Behind a slide carriage's floating guide liner, this part takes up wear by itself. x is outward from the screw's axis, y along the rail from the carriage's middle, z up.

- Carriage pocket: flat wall at x 17.8, floor at z −8
- Liner: two ramps centred at y ±30, each in a slot 5.4 high about z 0; they cross x 15.3 at their centres, slope 6 degrees along y (narrowing toward −y) and lean 20 degrees so as to lift the liner
- Below z −2.1 the liner leaves free x 15.7 to 17.8
- A 2.5 N spring pushes toward −y, its end at y −24
- Side force about 200 N, which must not move it; friction about 0.12
- Follow 0.5 mm of wear; both ramps advance together
- A 2 mm pin at y −28.6, z 0 must hold it 3 mm back for assembly
- 15 to 40 °C; 2,000 a year

Two pads on one spine advance together, so the liner stays parallel. Each pad is 12 mm long and 5 mm high, tapered 6 degrees and leaning 20 to match its ramp. The pair carries 200 N over 120 mm², under 2 MPa.

With a friction of 0.12 on both faces, a taper up to nearly 14 degrees would hold, so 6 degrees locks and the side force never reaches the spring. An advance of 5 mm takes up 5 × tan 6° = 0.5 mm of wear.

The spine is 1.8 mm thick and 5.7 high, and runs in the free strip below the pads. The spring pushes on the inner end of the −y pad. A blind hole, 2.2 mm across, sits in that pad's back at y −31.6, so it meets the pin once the wedge is 3 mm back.

These leaning faces suit moulding. PBT-GF30 is stiff and grows little with heat. The gate is on the nose, which touches nothing.

The part in CadQuery (millimetres):

```python
"""Liner wedge: x outward from the screw's axis, y from the carriage's middle, z up. Its spine lies in the lower outer corner of the pocket."""

from math import radians, tan
import cadquery as cq

TIP_R = 12.7
SIDE_SPACING = 19.05
SIDE_YS = [SIDE_SPACING * (k - 1.5) for k in range(4)]
POCKET_BACK = 17.8
FLOAT_HALF = 8
PAD_Y = 30
PAD_L = 12
PAD_H = 5
PAD_X = 15.3
PAD_ANGLE, PAD_LEAN = 6, 20  # it locks itself along the rail, and leans to lift the liner against its pocket's roof
PAD_BACK = 3
SPINE_T, SPINE_TOP = 1.8, -2.3
PARK_D = 2.2
PARK_DEPTH = 1.1
DRAFT = 0.6  # on the moulded pieces


def slope(angle):
    return tan(radians(angle))


def back_block(floor, ys, zs):
    """A drafted block from the flat back of the floating liner's pocket in to x = floor."""
    return (
        cq.Workplane("ZY", origin=(POCKET_BACK, sum(ys) / 2, sum(zs) / 2))
        .rect(zs[1] - zs[0], ys[1] - ys[0])
        .extrude(POCKET_BACK - floor, taper=DRAFT)
    )


def pad(middle):
    """One pad of the liner wedge, thin toward -y."""
    face = cq.Plane(origin=(PAD_X, middle, 0), normal=(1, slope(PAD_ANGLE), -slope(PAD_LEAN)))
    keep = cq.Workplane(face).rect(2 * PAD_L, 2 * PAD_L).extrude(PAD_L)
    return back_block(TIP_R, (middle - PAD_L / 2, middle + PAD_L / 2), (-PAD_H / 2, PAD_H / 2)).intersect(keep)


park = (
    cq.Workplane("ZY", origin=(POCKET_BACK, SIDE_YS[0] - PAD_BACK, 0))
    .circle(PARK_D / 2)
    .extrude(PARK_DEPTH)
)

wedge = (
    back_block(POCKET_BACK - SPINE_T, (-PAD_Y - PAD_L / 2, PAD_Y + PAD_L / 2), (-FLOAT_HALF, SPINE_TOP))
    .union(pad(-PAD_Y))
    .union(pad(PAD_Y))
    .cut(park)
)

result = wedge
```
